This is the lid of a robot's box head, glued on for good, and the place where people lean. The head measures 100 × 70 mm outside, with walls 5 mm thick all round under the board's edge. The two side walls each send up two stub tenons, 2 mm long, 12 mm wide (14.4 mm at the root) and 2.5 mm thick, at 19 mm to each side of mid-depth and 45 to 47.5 mm from the middle of the width. A hand may press with 50 N at the middle or on the front or back edge. The head turns on sliding supports, and each 10 g adds about 1 N·mm of drag to a weak motor. The upper face is seen and stays plain. Fifty a year, each worked from one side.

I take 5 mm plywood, the full 100 × 70 mm, and do all the work from below, so that the visible face stays whole.

Four mortises, 2.7 mm wide, 16.5 mm long and 2.5 mm deep, receive the tenons and place the board sideways, to 0.1 mm, while the glue sets. From front to back they leave it about 0.9 mm of play each way, so it is set flush with the front and back walls by hand before it is clamped. The mortises stop halfway, so nothing shows on top.

The middle is relieved by 2 mm over 80 × 54 mm, which saves about 6 g. The 3 mm that remains must take the hand. As a strip 60 mm wide over the 60 mm between front and back wall, 50 N in the middle gives 50 × 60/4 = 750 N·mm on a section modulus of 60 × 3²/6 = 90 mm³, or 8 N/mm², which plywood carries easily. On the front or back edge the load goes straight into the wall.

The relief stops 8 mm from the front and back edges, so the 5 mm walls meet full-thickness wood. A 0.4 mm bevel round the lower edges marks the seam and leads the tenons in.

The model, in CadQuery:

```python
"""Head top."""

import cadquery as cq

WIDTH, DEPTH, PLY = 100, 70, 5
SEAM = 0.4  # bevel that marks each level board's seam, and leads into its mortises
INNER_X = WIDTH / 2 - PLY
TENON_T = 2.5
TENON_PITCH = 38
MORTISE_L, MORTISE_W, MORTISE_DEPTH = 16.5, 2.7, 2.5
RELIEF_L, RELIEF_RIM, RELIEF_R, RELIEF_DEPTH = 80, 8, 6, 2


def level_blank(mortise_depth, worked=1):
    """A full-size level board, bevelled and mortised from above (worked = 1) or from below (-1)."""
    mortises = (
        cq.Workplane("XY", origin=(0, 0, PLY if worked > 0 else 0))
        .rarray(2 * INNER_X + TENON_T, TENON_PITCH, 2, 2)
        .slot2D(MORTISE_L, MORTISE_W, 90)
        .extrude(-worked * mortise_depth)
    )
    return (
        cq.Workplane("XY")
        .box(WIDTH, DEPTH, PLY, centered=(True, True, False))
        .cut(mortises)
        .faces(">Z" if worked > 0 else "<Z")
        .edges()
        .chamfer(SEAM)
    )


relief = (
    cq.Workplane("XY")
    .rect(RELIEF_L, DEPTH - 2 * RELIEF_RIM)
    .extrude(RELIEF_DEPTH)
    .edges("|Z")
    .fillet(RELIEF_R)
)

result = level_blank(MORTISE_DEPTH, worked=-1).cut(relief)
```
